One forearm of a toy robot is a cannon, made as two halves that close round what they hold. This is the front half. Datum: the forearm's own axis, with z measured from the shoulder line, downward negative.

What it meets:
- the upper arm's elbow, an 11 mm square neck with a 14 mm square flange, 1.8 mm thick, whose upper face is at z = -23.95; the arm's outer end is at z = -22;
- a muzzle insert with a round flange of 19.8 mm, cut to 17.8 mm across two side flats, 1.4 mm thick, upper face at z = -80; its barrels measure 17.6 mm over all and run down to z = -97;
- the rear half, with 2.6 mm screws on the axis at z = -32.5 and -53.5, their heads 1.4 mm in front of the parting. Its screw wells seat on this half's bosses 3 mm in front of the parting, and reach 1.2 mm over their tips. Along its seam a rebate 1.1 mm deep, under 0.77 mm of skin, takes a lip, and six ribs behind the lip reach 1.5 mm into this half.

Neither elbow nor muzzle may turn or come out at a 67 N pull. The look is a translucent blue gauntlet that steps down to a gun barrel. 100,000 a year.

Closing two halves over flanges holds both elbow and muzzle without a screw of their own, so the shape follows from those two traps.

At the top, the wall from z = -22.2 to -23.8 has a square opening of 11.16 mm. The elbow's flange overlaps it by 1.4 mm a side, and the square stops the forearm turning. Near the bottom a groove takes the muzzle's flange, with side flats 18.4 mm apart as a key. Below it a 17.9 mm bore clears the barrels and supports them to z = -89.

The gauntlet is 33 mm across at its widest and steps down to 21.6 mm at the nose. Walls are 1.6 mm, but thicken to 3 mm at the two outer steps, where sinks may show, to 2.7 mm round the barrels and to 2.4 mm under the raised panel. They are of tinted transparent ABS (MABS), since common ABS is opaque, from a polished injection mould. Two bosses with 2.1 mm pilots end 3 mm in front of the parting. A 1 mm lip runs along the seam and stops short of the elbow and the muzzle. A raised panel, a stud and a round disc on each side complete the outside.

CAD program (build123d, mm):

```python
"""Cannon front."""

import math
from functools import cache, partial
from build123d import *

FRONT, REAR = -1, 1
SHARP = "sharp"  # marks a corner in an outline; between corners the outline is a smooth curve
WALL = 1.6
DRAFT, PIN_DRAFT = 1, -0.6
ELBOW_Z = -22
GAUNTLET = [(10.6, -21), (14, -28), (16, -37), (16.4, -47), (15.4, -58)]  # radius, z
CANNON = [(16, -58.5), (16, -61), (14.7, -61.6), (13.8, -73), (12.6, -73.6), (10.8, -89)]
CUFF = [(15.9, -58.5), (15.7, -61), (14.3, -61.6), (13.6, -66), (10, -67), (9.3, -74)]
FIST = dict(z=-77.5, r=11.6, fingers=4, pitch=5.6)
THUMB = dict(x=-9.2, z=-73.5, r=5.2, front=12.5, rear=7)
WRIST_RING = dict(at=(-3, -70), d=6, bore=3.2, front=11.8)
ELBOW_DISC = dict(at=(11, -40.5), tilt=0, steps=[(8.7, 9.4)])
FOREARM_PANEL = [(0, -56.5), (8, -56.5, SHARP), (9, -40, SHARP), (4.5, -35, SHARP), (4, -26, SHARP), (0, -26)]
FOREARM_STUD = (0, -31, 4)  # x, z, diameter
FOREARM_TOP = ELBOW_Z - 0.2
ELBOW_NECK = 5.5
CANNON_FIN = dict(z=(-76, -48), tip=(-70, -58), out=19.5, thick=3)
MUZZLE = dict(seat=-80, tip=-97, barrels=5, circle=5.5, d=6.6, bore=4.2, flange=19.8, flats=17.8)
SEAM_SKINS, SEAM_H, SEAM_GAP = (0.82, 1.58), 1, 0.05  # how far under the skin the lip begins and ends
CANNON_KEEPERS = [(side * x, z) for x, z in ((13, -28), (13, -64), (11, -75)) for side in (1, -1)]
FIST_KEEPERS = [(0, -85), *((side * x, z) for x, z in ((13, -28), (14, -54)) for side in (1, -1))]
BOSS_D, PILOT_D, CLEAR_D, WELL_D, SPIGOT = 5.2, 2.1, 2.9, 5.5, 1.2  # for 2.6 mm tapping screws
FOREARM_SCREWS = [(0, -32.5, -3), (0, -53.5, -3)]
SHUT_OFF = 3


def tan(degrees):
    return math.tan(math.radians(degrees))


def pair(solid):
    return [solid, solid.mirror(Plane.YZ)]


def block(x0, x1, z0, z1, y0, y1, draft=DRAFT):
    """A block that has these sizes at y0 and narrows by its draft toward y1."""
    less = abs(y1 - y0) * tan(draft)
    ends = [Wire.make_polygon([(x0 + d, y, z0 + d), (x1 - d, y, z0 + d), (x1 - d, y, z1 - d), (x0 + d, y, z1 - d)]) for y, d in ((y0, 0), (y1, less))]
    return Solid.make_loft(ends, ruled=True)


def post(x, z, y0, y1, d, draft=0.0):
    """A round post or hole along y, d across at y0 and growing by its draft toward y1."""
    plane, length = Plane((x, y0, z), x_dir=(0.6, 0, 0.8), z_dir=(0, y1 - y0, 0)), abs(y1 - y0)
    return Solid.make_cone(d / 2, d / 2 + length * tan(draft), length, plane) if draft else Solid.make_cylinder(d / 2, length, plane)


def symmetric(right):
    """A whole outline from its right half, which starts and ends on the middle line."""
    points = right + [(-p[0], *p[1:]) for p in reversed(right[1:-1])]
    straight = lambda i: points[i][0] == 0 and SHARP not in points[i] and SHARP in points[i - 1] and points[i - 1][1] == points[i][1]
    return [p for i, p in enumerate(points) if not straight(i)]


def traced(outline, step):
    """An anticlockwise outline as runs from corner to corner; each run lists places, with the way outward at each."""
    corners = [i for i, p in enumerate(outline) if SHARP in p]
    places = [Vector(p[0], p[1]) for p in outline]
    if corners:
        lines = [Edge.make_spline((places * 2)[a:b + 1]) for a, b in zip(corners, [*corners[1:], corners[0] + len(places)])]
    else:
        loop = Edge.make_spline(places, periodic=True)
        lines = [loop.trim(0, 0.5), loop.trim(0.5, 1)]
    out = lambda line, t: (line % t).cross(Vector(0, 0, 1))
    mitre = lambda a, b: (a + b) / max(1 + a.dot(b), 0.5)
    runs = []
    for before, line, after in zip([lines[-1], *lines], lines, [*lines[1:], lines[0]]):
        count = max(2, round(line.length / step))
        ways = [mitre(out(before, 1), out(line, 0)), *(out(line, i / count) for i in range(1, count)), mitre(out(line, 1), out(after, 0))]
        runs.append([(line @ (i / count), way) for i, way in enumerate(ways)])
    return runs


def walled(rings):
    """The solid inside ruled walls that join ring to ring; a ring is runs of points, and the first and last are flat."""
    rings = [[Edge.make_spline(run, parameters=list(range(len(run)))) for run in ring] for ring in rings]
    walls = [Face.make_surface_from_curves(a, b) for low, high in zip(rings, rings[1:]) for a, b in zip(low, high)]
    return Solid(Shell([Face(Wire(rings[0])), *walls, Face(Wire(rings[-1]))])).fix()


def moved_out(place, way, out, y):
    return Vector(place.X + way.X * out, y, place.Y + way.Y * out)


def hit(solid, x, z, side):
    """Where the skin lies over x, z, and its normal there; None beside it."""
    found = solid.find_intersection_points(Axis((x, 99 * side, z), (0, -side, 0)))
    return max(found, key=lambda f: f[0].Y * side) if found else None


def depth_of(solid, x, z, side):
    found = hit(solid, x, z, side)
    return abs(found[0].Y) if found else 0


def bevelled(outline, under, over, side, bevel, out=0.0, rise=0.0):
    """A tool along the pull whose walls follow an outline, and lean in by bevel between the skins of two bodies; they lean further where
    they face up a slope."""
    def ruling(place, way):
        foot = moved_out(place, way, out + bevel / 2, 0)
        found = hit(under, foot.X, foot.Z, side)
        lean = rise * max(0, -found[1].X * way.X - found[1].Z * way.Y) if found else 0
        top = moved_out(place, way, out - bevel / 2 - lean, 0)
        low = (abs(found[0].Y) if found else 0) - 0.6
        high = max(depth_of(over, top.X, top.Z, side) + 0.6, low + 2, 0 if found else 7)
        return [moved_out(place, way, *level) for level in ((out + bevel / 2 + 0.3, -8 * side), (out + bevel / 2, low * side),
                (out - bevel / 2 - lean, high * side), (out - bevel / 2 - lean - 0.3, 70 * side))]

    runs = [[ruling(*spot) for spot in run] for run in traced(outline, 4)]
    for run, following in zip(runs, [*runs[1:], runs[0]]):
        run[-1] = following[0]
    return walled([[[points[k] for points in run] for run in runs] for k in range(4)])


def relief(skin, side, outline, rise, bevel=1.2):
    """A panel with bevelled edges that stands rise above a skin."""
    return skin(side, rise) & bevelled(outline, skin(side, 0), skin(side, rise), side, bevel, rise=0.7 * rise)


def turned(profile, side, axis=Axis.Z):
    """Half a body of revolution about z or x, from its outline in the parting plane."""
    face = profile if isinstance(profile, Face) else Face(Wire.make_polygon([(x, 0, z) for x, z in profile]))
    return Solid.revolve(face, 180 * side * (1 if axis.direction.Z else -1), axis)


def disc(side, grow, at, tilt, steps, neck=None):
    """A stepped round cap on a joint, facing +x from at; its faces are coned for draft."""
    with BuildSketch(Plane.XZ) as outline:
        points = [(-2, 0), (-2, steps[0][0] + grow)]
        if neck:
            points = [(-2, 0), (-2, neck[0] + grow), *([(neck[1], neck[0]), (neck[1] + 0.2, steps[0][0])] if grow == 0 else [])]
        start = len(points)
        for (r, high), inner in zip(steps, [*(s[0] for s in steps[1:]), 0]):
            r = min(r, neck[0]) if neck and grow else r
            points += [(high + grow - (r - inner) * tan(6), r + grow), (high + grow, inner + grow if inner else 0)]
        Polygon(*reversed(points), align=None)
        if grow == 0:
            fillet([v for v in outline.vertices() if any(abs(v.X - x) + abs(v.Y - r) < 0.01 for x, r in points[start::2])], 0.8)
    return Pos(at[0], 0, at[1]) * Rot(0, -tilt, 0) * turned(outline.sketch.face(), side, Axis.X)


def bosses(screws, side, far=60):
    """Screw bosses in a front half, and the wells that take their tips in a rear half."""
    if side == FRONT:
        return [post(x, z, y, -far, BOSS_D, 0.8) for x, z, y in screws if y > -far]
    return [post(x, z, y - SPIGOT, far, WELL_D + 2.5, 0.7) for x, z, y in screws if y - SPIGOT < far]


def screw_holes(screws, side, skin):
    """Pilot holes cored down to the wall; or the wells' bores, clearance holes and spigot seats."""
    if side == FRONT:
        floor = lambda x, z: min(depth_of(skin, x + u, z + v, side) for u, v in ((1, 0), (-1, 0), (0, 1), (0, -1))) - WALL
        return [post(x, z, y + 1, -floor(x, z), PILOT_D, PIN_DRAFT) for x, z, y in screws]
    return [tool for x, z, y in screws for tool in (post(x, z, y + WALL, 60, WELL_D, 0.7),
                                                    post(x, z, y - 1, y + WALL + 1, CLEAR_D), post(x, z, y, y - 2, BOSS_D + 0.15, 5))]


def on_parting(room):
    """Where a rear half's room lies open."""
    return room.faces().filter_by(Plane.XZ).group_by(Axis.Y)[0].sort_by(SortBy.AREA)[-1]


def boxed(solids, gap):
    spare = Vector(gap, gap, gap)
    return [Solid.make_box(*(box.size + spare * 2), Plane(box.min - spare)) for box in (solid.bounding_box() for solid in solids)]


def rebate(room, wall=SEAM_SKINS[0] - SEAM_GAP, deep=SEAM_H + 2 * SEAM_GAP):
    """room gives the inside of the rear half for a wall."""
    return Solid.extrude(on_parting(room(wall)), (0, deep, 0))


def keeper(room, x, z):
    """A rib on the rear wall, notched for the lip, that reaches past the parting."""
    rim = on_parting(room(WALL))
    place = rim.outer_wire().closest_points((x, 0, z))[0]
    out = rim.edges().sort_by(lambda edge: edge.distance_to(place))[0].tangent_at(place).cross(Vector(0, 1, 0))
    out *= -1 if rim.is_inside(place + out * 0.3) else 1
    at = Pos(place) * Rot(0, -math.degrees(math.atan2(out.Z, out.X)), 0)
    rib = at * block(-2.2, 0.5, -0.5, 0.5, -1.5, 25, -0.6)
    root = rib & room(SEAM_SKINS[0])
    tooth = at * block(-2.2, 0.5, -0.5, 0.5, -1.5, 0, -0.6)
    return root.fuse(tooth) - at * block(-0.04, 3, -2, 2, SEAM_H + 2 * SEAM_GAP + 0.1, -2, -3)


def seamed(shell, side, room, breaks, keepers):
    """A half shell with its lip, or with its rebate and keepers. The seam stops short of the ribs and openings in breaks."""
    with BuildPart() as part:
        add(shell)
        if side == FRONT:
            lip = rebate(room, SEAM_SKINS[0], SEAM_H) - Pos(0, -1, 0) * rebate(room, SEAM_SKINS[1], SEAM_H + 2)
            add([run for run in lip.cut(*boxed(breaks, 0.6)).solids() if run.volume > 3])
        else:
            add(rebate(room).cut(*boxed(breaks, 0.3)), mode=Mode.SUBTRACT)
            add([keeper(room, *place) for place in keepers])
    return part.part


@cache
def gauntlet(side, grow, steps=()):
    """The forearm about its own axis: a smooth barrel, then the steps of the cannon or the cuff."""
    barrel = Edge.make_spline([(r + grow * (1.05 if z > -35 else 1), 0, z) for r, z in GAUNTLET])
    steps = [(r + grow, 0, z - grow) for r, z in steps[2 if grow else 0:]]
    end = steps[-1][2] if steps else GAUNTLET[-1][1]
    rim = Wire([barrel, *Wire.make_polygon([barrel @ 1, *steps, (0, 0, end - 1), (0, 0, GAUNTLET[0][1]), barrel @ 0], close=False).edges()])
    return turned(Face(rim), side) & block(-30, 30, -120, FOREARM_TOP + min(grow, 0), 0, 30 * side)


def thumb(side, grow):
    high, r = THUMB["front" if side == FRONT else "rear"] + grow, THUMB["r"] + grow
    stub = post(THUMB["x"], THUMB["z"], 0, high * side, 2 * r, -3)
    return stub.fillet(r - 1.6, [stub.edges().filter_by(GeomType.CIRCLE).sort_by(SortBy.RADIUS)[0]])


def cannon_fin():
    wide = CANNON_FIN["thick"] / 2
    ends = ((wide + 0.3, 10, CANNON_FIN["z"]), (wide - 0.3, CANNON_FIN["out"], CANNON_FIN["tip"]))
    return Solid.make_loft([Wire.make_polygon([(-x, y, z[0]), (x, y, z[0]), (x, y, z[1]), (-x, y, z[1])]) for x, y, z in ends], ruled=True)


def knuckles(side, grow):
    """Four curled fingers side by side."""
    count, pitch, r = FIST["fingers"], FIST["pitch"], FIST["r"]
    wide = count * pitch / 2
    if grow:
        edges = Wire.make_polygon([(-wide - grow + 0.9, 0, r - 2 + grow), (wide + grow - 0.9, 0, r - 2 + grow)], close=False).edges()
    else:
        starts = [-wide + k * pitch for k in range(count)]
        edges = [Edge.make_three_point_arc((x, 0, r - 2), (x + pitch / 2, 0, r), (x + pitch, 0, r - 2)) for x in starts]
    rim = Wire([*edges, *Wire.make_polygon([edges[-1] @ 1, (wide + 1 + grow, 0, 0), (-wide - 1 - grow, 0, 0), edges[0] @ 0], close=False).edges()])
    return Pos(0, 0, FIST["z"]) * turned(Face(rim), side, Axis.X)


@cache
def forearm_skin(side, cannon):
    with BuildPart() as skin:
        add(gauntlet(side, 0, tuple(CANNON if cannon else CUFF)))
        add(relief(gauntlet, side, symmetric(FOREARM_PANEL), 0.8, 0.8))
        add(pair(disc(side, 0, **ELBOW_DISC)))
        if side == FRONT:
            x, z, d = FOREARM_STUD
            add(post(x, z, -12, -18, d + 2, -15) & gauntlet(side, 1.5))
        if not cannon:
            add(knuckles(side, 0))
            add(thumb(side, 0))
            if side == FRONT:
                at, front = WRIST_RING["at"], -WRIST_RING["front"]
                add(post(*at, front, -6, WRIST_RING["d"], 3) - post(*at, front - 1, front + 1.8, WRIST_RING["bore"], -6))
        elif side == REAR:
            add(cannon_fin())
    return skin.part


def forearm_openings(side, cannon, past=0.0):
    wide = ELBOW_NECK + 0.08
    openings = [block(-wide, wide, FOREARM_TOP - 3, FOREARM_TOP + 1 + past, 0, wide * side, SHUT_OFF)]
    if cannon:
        r = MUZZLE["circle"] + MUZZLE["d"] / 2 + 0.15
        openings.append(Solid.make_cylinder(r, 18 + past, Plane((0, 0, MUZZLE["seat"] + 4), x_dir=(0, -side, 0), z_dir=(0, 0, -1))))
    return openings


@cache
def forearm_room(side, cannon, wall):
    with BuildPart() as room:
        add(gauntlet(side, -wall, tuple(CANNON if cannon else CUFF)))
        add(pair(disc(side, -wall, **ELBOW_DISC)))
        if cannon and wall == WALL:  # a groove for the muzzle's flange
            add(block(-30, 30, MUZZLE["seat"] + 1.6, 0, 0, 30 * side), mode=Mode.INTERSECT)
            flats = MUZZLE["flats"] / 2 + 0.3
            add(Solid.make_cylinder(MUZZLE["flange"] / 2 + 0.15, 9, Plane((0, 0, MUZZLE["seat"] - 5), x_dir=(0, -side, 0))) & block(-flats,
                    flats, MUZZLE["seat"] - 1.65, MUZZLE["seat"] + 0.15, 0, 12 * side, 0.6))
        if not cannon:
            add(knuckles(side, -wall))
            add(thumb(side, -wall))
    return room.part


@cache
def forearm(side, cannon):
    with BuildPart() as shell:
        add(forearm_skin(side, cannon))
        add(bosses(FOREARM_SCREWS, side, 0))
        add(forearm_room(side, cannon, WALL).cut(*bosses(FOREARM_SCREWS, side)), mode=Mode.SUBTRACT)
        add([*forearm_openings(side, cannon), *screw_holes(FOREARM_SCREWS, side, forearm_skin(side, cannon))], mode=Mode.SUBTRACT)
    breaks = [*bosses(FOREARM_SCREWS, REAR), block(-9, 9, FOREARM_TOP - 3, FOREARM_TOP + 1, 0, 2)]
    if cannon:
        breaks.append(block(-15, 15, MUZZLE["tip"], MUZZLE["seat"] + 1.6, 0, 2))
    return seamed(shell.part, side, partial(forearm_room, REAR, cannon), breaks, CANNON_KEEPERS if cannon else FIST_KEEPERS)


result = forearm(FRONT, True)
```
